When a drone lands so hard that its cage gives way, or stands on a bench without it, it rests on the corners of its battery box. This part protects one corner.
- Datum: the axis of the corner's post; heights from the underside of the bottom plate.
- The bottom plate is 1 mm thick. Plate and box are rounded about the post at 3.7 mm radius, and the box's long side runs 0.5 mm outside the post's axis.
- The post has an M3 thread, 8.5 mm deep, that starts above the plate. It is the only fixing, and it also holds the plate.
- The plate's short edge runs straight, 3.7 mm outside the post's axis.
- The foot fits the rear right corner and, turned half round, the front left one. At the rear the battery slides in over the plate and stays standing out beyond the post, its side 4.5 mm inside the post's axis; the foot must leave it free.
- The battery's strap passes outside the box from 19 mm upward.
- The foot must not swing round on its screw, and no metal may touch the ground.
- Load: the craft's whole weight, 21 N, on one foot, and scraping on concrete.
- 100 a year.

A single screw can't stop a foot from turning, so the foot wraps the corner. It is a cap, 26 x 32 mm in plan, with 6 mm of nylon under the plate and walls that rise 18 mm up the outside, just below the strap. Its pocket clears the rounded corner by 0.2 mm. Further along, a thicker pad comes within 0.2 mm of the box's flat side, and that is what stops it swinging inward. Outward, the short wall meets the plate's short edge after about 4 degrees, when the foot's far end has moved 1.6 mm. That wall ends 3 mm inside the post's axis, which leaves the battery 1.5 mm.

An M3 x 12 screw sits in a 6.4 mm counterbore, 2.5 mm deep. Its 1.65 mm head stays clear of the ground until the sole has worn by 0.85 mm, and 7.5 mm of thread reaches into the post.

Three grooves in the sole and three in the side leave ribs to scrape on. The lower edges are rounded by 3 mm so that they slide over a ledge. I sinter it in PA12, which wears well and needs no tool; it is hard, though, and cushions little.

CAD program (FreeCAD, mm):

```python
"""Foot B."""

import math
import FreeCAD as App
import Part
from FreeCAD import Vector

M3_CLEAR = 3.4
BOX_WALL = 1
FOOT_W, FOOT_L, FOOT_T, FOOT_H, FOOT_OUT, FOOT_SEAT = 26, 32, 6, 18, 5.5, 3.5


def rounded(corners, z=0):
    """A polygon of (x, y, radius), with right angles at the rounded corners."""
    points = [Vector(x, y, z) for x, y, radius in corners]
    arcs = []
    for i, p in enumerate(points):
        radius = corners[i][2]
        u = (points[i - 1] - p).normalize()
        v = (points[(i + 1) % len(points)] - p).normalize()
        middle = p + (u + v) * (radius * (1 - math.sqrt(0.5)))
        arcs.append((p + u * radius, middle, p + v * radius))
    edges = []
    for i, (start, middle, end) in enumerate(arcs):
        edges.append(Part.LineSegment(arcs[i - 1][2], start).toShape())
        if corners[i][2]:
            edges.append(Part.Arc(start, middle, end).toShape())
    return Part.Face(Part.Wire(edges))


def block(x, y, z):
    """A box between the given bounds."""
    return Part.makeBox(abs(x[1] - x[0]), abs(y[1] - y[0]), abs(z[1] - z[0]), Vector(min(x), min(y), min(z)))


def make_foot_a():
    inner_x, inner_y, room = FOOT_OUT - FOOT_W, FOOT_OUT + 2 - FOOT_L, 3.9
    plan = rounded([(inner_x, inner_y, 10), (FOOT_OUT, inner_y, 4), (FOOT_OUT, FOOT_OUT + 2, 5), (inner_x, FOOT_OUT + 2, 4)], -FOOT_T)
    corner = rounded([(-40, -40, 0), (room, -40, 0), (room, room, 3.5), (-3, room, 0), (-3, 20, 0), (-40, 20, 0)])
    foot = plan.extrude(Vector(0, 0, FOOT_T + FOOT_H))
    foot = foot.makeFillet(3, [e for e in foot.Edges if abs(e.CenterOfMass.z + FOOT_T) < 0.001])
    foot = foot.cut(corner.extrude(Vector(0, 0, FOOT_H)))
    foot = foot.fuse(block((BOX_WALL / 2 + 0.2, room + 0.1), (inner_y + 3, -6), (0, FOOT_H)))  # bears on the box's side
    foot = foot.removeSplitter()
    for k in range(3):
        foot = foot.cut(block((-7.5 - 4.5 * k, -5.5 - 4.5 * k), (inner_y, FOOT_L), (-FOOT_T, 1.8 - FOOT_T)))
        foot = foot.cut(block((FOOT_OUT - 2, FOOT_OUT + 1), (-9.2 - 4.5 * k, -7.2 - 4.5 * k), (-FOOT_T, FOOT_H)))
    foot = foot.cut(Part.makeCylinder(M3_CLEAR / 2, FOOT_T, Vector(0, 0, -FOOT_T)))
    foot = foot.cut(Part.makeCylinder(6.4 / 2, FOOT_T - FOOT_SEAT, Vector(0, 0, -FOOT_T)))
    return foot.removeSplitter()


other = make_foot_a()
foot = other.mirror(Vector(0, 0, 0), Vector(0, 1, 0))

result = foot
Part.show(result)
```
